Two pivots in a robot arm each run on a pair of 25 x 47 x 15 mm taper roller bearings. Something must set the distance between the inner rings.

- Datum: middle of the hub.
- The outer rings rest on a shoulder from -6 to +6 mm, with a 41 mm bore through it.
- The inner rings' facing ends are about 30 mm across; roller cages stand outside that and must not be touched.
- Shaft: 24.98 mm, with a 0.5 mm chamfer at its end, pushed in by hand; at one of the pivots both bearings are in place by then, and nobody can reach the piece to centre it.
- A screw clamps the rings together with about 20 kN.
- The fitter sets each pair's preload through this piece.
- Runs in grease. 600 a year.

A plain ring between the inner rings would set the distance, but it would drop to the bottom of the hub before the shaft arrives. So I turn a ring with a collar.

The ring is made 13 mm long, 1 mm longer than the shoulder, and its ends are faced to give each pair its preload: a shorter piece lets the inner rings come closer and tightens the bearings. A bearing of normal tolerance may be 0.2 mm wider overall than 15 mm and its inner ring 0.12 mm narrower, so a pair can need 12.64 mm; a 12 mm piece, equal to the shoulder, would then be 0.64 mm short, and the screw would press on the rollers. The 13 mm ring stands 3.5 mm beyond the collar at each end and leaves at least 0.36 mm to face off. The fitter takes the same from both ends, which keeps the collar in the middle. The ends are 30 mm outside, which matches the rings. With a 25.2 mm bore they have 208 mm², so 20 kN presses with 96 N/mm².

The collar is 40.4 mm across and hangs in the 41 mm bore with 0.3 mm all round. That keeps the piece in line well enough for the shaft to find its way: the piece lies 0.3 mm low, 0.19 mm more than its play on the shaft, and the shaft's chamfer lifts it. It is only 6 mm wide, which leaves 3 to 3.3 mm at each end for the cages once the ring is faced. C45 is hard enough for the clamped faces, and blackening suits a part that lives in grease.

The model, in FreeCAD:

```python
"""Bearing spacer."""

import FreeCAD as App
import Part
from FreeCAD import Vector

TAPER_D = 25
HUB_SHOULDER = 6
HUB_BORE = 41
SPACER_STOCK = 0.5  # on each end; both are faced alike, to the length that gives the pair its preload
SPACER_BORE, SPACER_END, SPACER_COLLAR = TAPER_D + 0.2, 30, (HUB_BORE - 0.6, 6)
SPACER_HALF = HUB_SHOULDER + SPACER_STOCK

spacer = Part.makeCylinder(SPACER_END / 2, 2 * SPACER_HALF, Vector(0, 0, -SPACER_HALF))
collar = Part.makeCylinder(SPACER_COLLAR[0] / 2, SPACER_COLLAR[1], Vector(0, 0, -SPACER_COLLAR[1] / 2))
bore = Part.makeCylinder(SPACER_BORE / 2, 2 * SPACER_HALF + 2, Vector(0, 0, -SPACER_HALF - 1))

result = spacer.fuse(collar).cut(bore).removeSplitter()
Part.show(result)
```
